- Holds a white or red lamp on the end wall of a vehicle's hull, under the deck's overhang. 200 a year of this hand.
- Datum: centre of the lead's 10 mm hole in the flat wall; u toward the vehicle's side (left, seen from outside), v up, x out from the wall.
- M4 screws come through the wall from inside at u ±15.
- A rubber gasket, 44 x 22 x 3 with round ends, seals round all three holes. A grommet 13 across stands in its middle.
- Deck underside at v 32, its edge slanting from x 46 at u -52 to x 13 at u 86.
- From u 39 to 59 the end of a side frame is nominally flush with the wall. Below v -7.8 it juts outward.
- LED board 72 x 20, two screws 40 apart, 1.8 W. Flat acrylic lens, 2 thick.
- Light should also reach sideways. IP68, -35 to +60 °C.

The space is a wedge: deck above, frame below on the outer side. The housing fills it, 98 wide and 54 high, with 0.5 left under the deck and an underside that rises outward to pass over the jutting frame.

The front is raked by 14°, from 36 deep at the inner edge to about 12 at the outer, so the lamp looks partly sideways. The board stands parallel to the lens on two posts.

A slanted box with posts, bosses and a different hand for each side would need two costly moulds for a few hundred pieces. Printed PA12 needs none. It is porous, so it is smoothed, sealed and painted, and the walls are 5 thick, the back 4.

The gasket lies in a recess 2.4 deep, so tightening squeezes it by a fifth and then stops on plastic. Where the back overlaps the frame's end it is relieved by 1 mm; otherwise a slightly proud frame would hold the gasket off the wall. The M4 screws enter metal inserts in blind bosses, so they open no way in.

In a back of 4 all over, the recess would leave only 1.6, just where the screws pull and water reaches the gasket's edge. That is too thin for porous PA12. So the back grows inward by 2.4, to 6.4, behind the recess and for 4 all round it, or as far as the housing's side walls where they are nearer. The lead's hole runs through it. The rest of the back stays at 4, less the relief, which leaves 3 over the frame's end, because the board's outer end stands only 6.5 from the hull.

The model, in build123d:

```python
"""Lamp housing right, drawn as the left one and mirrored at the end.

x is the brief's; its datum lies at y = -117, z = 327, with u toward -y and v toward +z.
"""

import math
from functools import cache
from build123d import *

DECK_Z, DECK_T = 367, 8
HULL_Y = 156
HULL_TOP = DECK_Z - DECK_T
FLOOR_Z = 260
FRAME_T = 20
FRAME_Y = HULL_Y + FRAME_T
BOTH = (-1, 1)
UP = (Align.CENTER, Align.CENTER, Align.MIN)
DOWN = (Align.CENTER, Align.CENTER, Align.MAX)
LAMP_OUTLINE = [(77, 358.5), (94, 303), (175, 325.5), (175, 358.5)]  # y, z
LAMP_DEEP, LAMP_RAKE, LAMP_R, LENS_INSET = 36, 14, 6, 3
LENS_T, LAMP_WALL, LAMP_BACK = 2, 5, 4
LAMP_RELIEF = 1  # the back stands clear of the side frame's end, and seats on the hull alone
LAMP_HOLE_Y, LAMP_HOLE_Z, LAMP_SCREW_GAP, LAMP_WIRE_HOLE = 117, 327, 15, 10  # the hole passes the lead's plug
LAMP_GASKET = (44, 22)
LAMP_RECESS = 2.4
LAMP_BOARD_AT = (54, -16, -8)
LAMP_BOARD_HOLE = 20


def polar(r, angle):
    return r * math.cos(math.radians(angle)), r * math.sin(math.radians(angle))


def outline(points, plane=Plane.XY):
    """A closed outline; a corner is (x, y) or (x, y, radius)."""
    with BuildSketch(plane) as sketch:
        with BuildLine():
            Polyline(*[p[:2] for p in points], close=True)
        make_face()
        for p in points:
            if len(p) > 2:
                fillet(sketch.vertices().sort_by_distance(p[:2])[0], p[2])
    return sketch.sketch


LAMP_FACE = Plane((LAMP_DEEP, *LAMP_OUTLINE[0]), x_dir=(*polar(1, 90 + LAMP_RAKE), 0), z_dir=(*polar(1, LAMP_RAKE), 0))


def lamp_outline(inset, stretch=1):
    """The housing's outline from its upper inner corner; stretch lays it on the raked face."""
    y0, z0 = LAMP_OUTLINE[0]
    with BuildSketch() as shape:
        add(outline([((y - y0) * stretch, z - z0) for y, z in LAMP_OUTLINE]))
        if inset:
            offset(amount=-inset, kind=Kind.INTERSECTION)
        fillet(shape.vertices().filter_by(lambda v: v.Y < -10), max(LAMP_R - inset, 2))
        fillet(shape.vertices().filter_by(lambda v: v.Y > -10), 1)
    return shape.sketch


def lens_outline(play=0):
    return lamp_outline(LENS_INSET + play, 1 / math.cos(math.radians(LAMP_RAKE)))


@cache
def make_lamp_housing_left():
    back = Plane((0, *LAMP_OUTLINE[0]), x_dir=(0, 1, 0), z_dir=(1, 0, 0))
    board = LAMP_FACE * Pos(*LAMP_BOARD_AT)
    with BuildPart() as housing:
        extrude(back * lamp_outline(0), LAMP_DEEP, dir=(1, 0, 0))
        split(bisect_by=LAMP_FACE, keep=Keep.BOTTOM)
        extrude(back.offset(LAMP_BACK) * lamp_outline(LAMP_WALL), LAMP_DEEP, dir=(1, 0, 0), mode=Mode.SUBTRACT)
        with BuildSketch(back.offset(LAMP_RECESS)):  # the back keeps its full thickness behind the gasket's recess
            with Locations((LAMP_HOLE_Y - LAMP_OUTLINE[0][0], LAMP_HOLE_Z - LAMP_OUTLINE[0][1])):
                SlotOverall(*[size + 1.5 + 2 * LAMP_BACK for size in LAMP_GASKET])
            add(lamp_outline(LAMP_WALL / 2), mode=Mode.INTERSECT)  # it ends inside the walls
        extrude(amount=LAMP_BACK)
        extrude(LAMP_FACE * lens_outline(), LENS_T, dir=-LAMP_FACE.z_dir, mode=Mode.SUBTRACT)
        for s in BOTH:  # posts for the board
            post = board * Pos(s * LAMP_BOARD_HOLE, 0)
            with Locations(post):
                Cylinder(3, (post.position.X - 2) / math.cos(math.radians(LAMP_RAKE)), align=DOWN)
                Cylinder(0.9, 6.5, align=DOWN, mode=Mode.SUBTRACT)
        holes = Location((0, LAMP_HOLE_Y, LAMP_HOLE_Z), (0, 90, 90))
        with Locations(*[holes * Pos(s * LAMP_SCREW_GAP, 0) for s in BOTH]):
            Cylinder(5, LAMP_RECESS + 9.5, align=UP)
            Cylinder(2.5, LAMP_RECESS + 7.5, align=UP, mode=Mode.SUBTRACT)  # heat-set inserts M4
        with Locations(holes):
            Cylinder(LAMP_WIRE_HOLE / 2, LAMP_RECESS + LAMP_BACK, align=UP, mode=Mode.SUBTRACT)
        with BuildSketch(holes):
            SlotOverall(LAMP_GASKET[0] + 1.5, LAMP_GASKET[1] + 1.5)
        extrude(amount=LAMP_RECESS, mode=Mode.SUBTRACT)
        with BuildSketch(Plane.YZ):
            with Locations((FRAME_Y, HULL_TOP)):
                Rectangle(FRAME_T + LAMP_RELIEF, HULL_TOP - FLOOR_Z, align=(Align.MAX, Align.MAX))
        extrude(amount=LAMP_RELIEF, mode=Mode.SUBTRACT)
    return housing.part


with BuildPart() as housing:
    add(mirror(make_lamp_housing_left(), Plane.XZ, mode=Mode.PRIVATE))

result = housing.part
```
